The electronics on top of a small robot cell need a cover that lifts off upward. This piece forms its front, roof and back over a base plate 350 mm long and 286 mm wide; two 1.5 mm side plates, permanently joined to it, close the ends of the width and carry the fixings. Cables inside reach 215 mm above the base. A socket panel of 220 x 72 mm lies on the outside of the back, centred 67 mm up, with M3 screws at 0 and 90 mm either side and 28 mm above and below its centre; the sockets need a clear field of 202 x 46.5 mm behind it. The roof carries an M6 aerial socket, an M4 earth screw and two M3 cable clips, and must let warm air out. Output is 120 a year.

Front, roof and back make one strip, so I cut it flat by laser from 1.5 mm DC01 steel and bend it three times. The third bend comes from a slope, 20 mm long and 34 mm high, between front and roof. The strip is 283 mm wide; with a side plate on each edge it makes the 286 mm of the base. It is painted only after the sides are welded on, since welding would burn the paint. A spot 10 mm across round the earth screw's hole, on the roof's underside, is masked and stays bare, because paint there would cut the cover off from earth.

The roof's outside is 222 mm up, which leaves 5.5 mm over the highest cables. Two bands of 17 slanted slots, each 3 mm wide, let out warm air.

The back has a 206 x 47 mm window, so the sockets pass and the panel still laps it all round. Six M3 clinch nuts around the window take the panel's screws, because 1.5 mm sheet is too thin for a thread. Plain holes take the roof's fittings.

The part in CadQuery (millimetres):

```python
"""Hood."""

from math import hypot
import cadquery as cq

SIDES = (-1, 1)
CLEAR = {2: 2.4, 2.5: 2.9, 3: 3.4, 4: 4.5, 5: 5.5, 6: 6.6, 8: 9.0, 12: 13.5}
CLINCH = {3: (4.2, 6.3, 1.5), 4: (5.4, 7.9, 2)}  # self-clinching nuts: hole, across, high
SHEET = 1.5
HEAD_L = 350
HEAD_W = 286
HEAD_H = 222
BROW = (20, 34)
BEND_R = 1.5
HOOD_OUTLINE = [(-HEAD_L / 2, 0), (-HEAD_L / 2, HEAD_H - BROW[1]), (BROW[0] - HEAD_L / 2, HEAD_H), (HEAD_L / 2, HEAD_H), (HEAD_L / 2, 0)]
VENT_X = -72.5
VENTS = 17
VENT_PITCH = 10
VENT_W = 3
VENT_RUN = 28.5
VENT_GAP = 25
AERIAL_AT = (135, -28)
EARTH_AT = (-82, 81)
CLIP_X = -100
CLIP_YS = (-77, -33)
PORT_Z = 67
PORT_WINDOW = (206, 47)
PORT_SCREWS = [(y, z) for y in (-90, 0, 90) for z in (-28, 28)]


def hood_corners(below=0):
    """The cover's outline from the side."""
    (x0, z0), *bends, (x1, z1) = HOOD_OUTLINE
    return [(x0, z0 - below), *bends, (x1, z1 - below)]


def vent_middles(side):
    """Middles of one band of slanted slots."""
    y = side * (VENT_GAP + VENT_RUN / 2)
    return [(VENT_X + k * VENT_PITCH + VENT_RUN / 2, y) for k in range(VENTS)]


half = HEAD_W / 2 - SHEET
inside = (
    cq.Workplane("XZ")
    .polyline(hood_corners(below=10))
    .close()
    .offset2D(-SHEET)
    .extrude(half, both=True)
    .edges("|Y")
    .edges("not <Z")
    .fillet(BEND_R)
)
hood = (
    cq.Workplane("XZ")
    .polyline(hood_corners())
    .close()
    .extrude(half, both=True)
    .edges("|Y")
    .edges("not <Z")
    .fillet(BEND_R + SHEET)
    .cut(inside)
)

# Top: vents, aerial, earth and clips
top = cq.Workplane("XY", origin=(0, 0, HEAD_H))
vent_length = hypot(VENT_RUN, VENT_RUN) + VENT_W
for side in SIDES:
    vents = top.pushPoints(vent_middles(side)).slot2D(vent_length, VENT_W, side * 45).extrude(-SHEET)
    hood = hood.cut(vents)
hood = (
    hood.copyWorkplane(top)
    .pushPoints([AERIAL_AT])
    .hole(CLEAR[6], SHEET)
    .pushPoints([EARTH_AT])
    .hole(CLEAR[4], SHEET)
    .pushPoints([(CLIP_X, y) for y in CLIP_YS])
    .hole(CLEAR[3], SHEET)
)

# End: port window and its screws
panel = cq.Workplane("YZ", origin=(HEAD_L / 2, 0, PORT_Z))
window = panel.rect(*PORT_WINDOW).extrude(-SHEET).edges("|X").fillet(3)
hood = (
    hood.cut(window)
    .copyWorkplane(panel)
    .pushPoints(PORT_SCREWS)
    .hole(CLINCH[3][0], SHEET)
)

result = hood
```
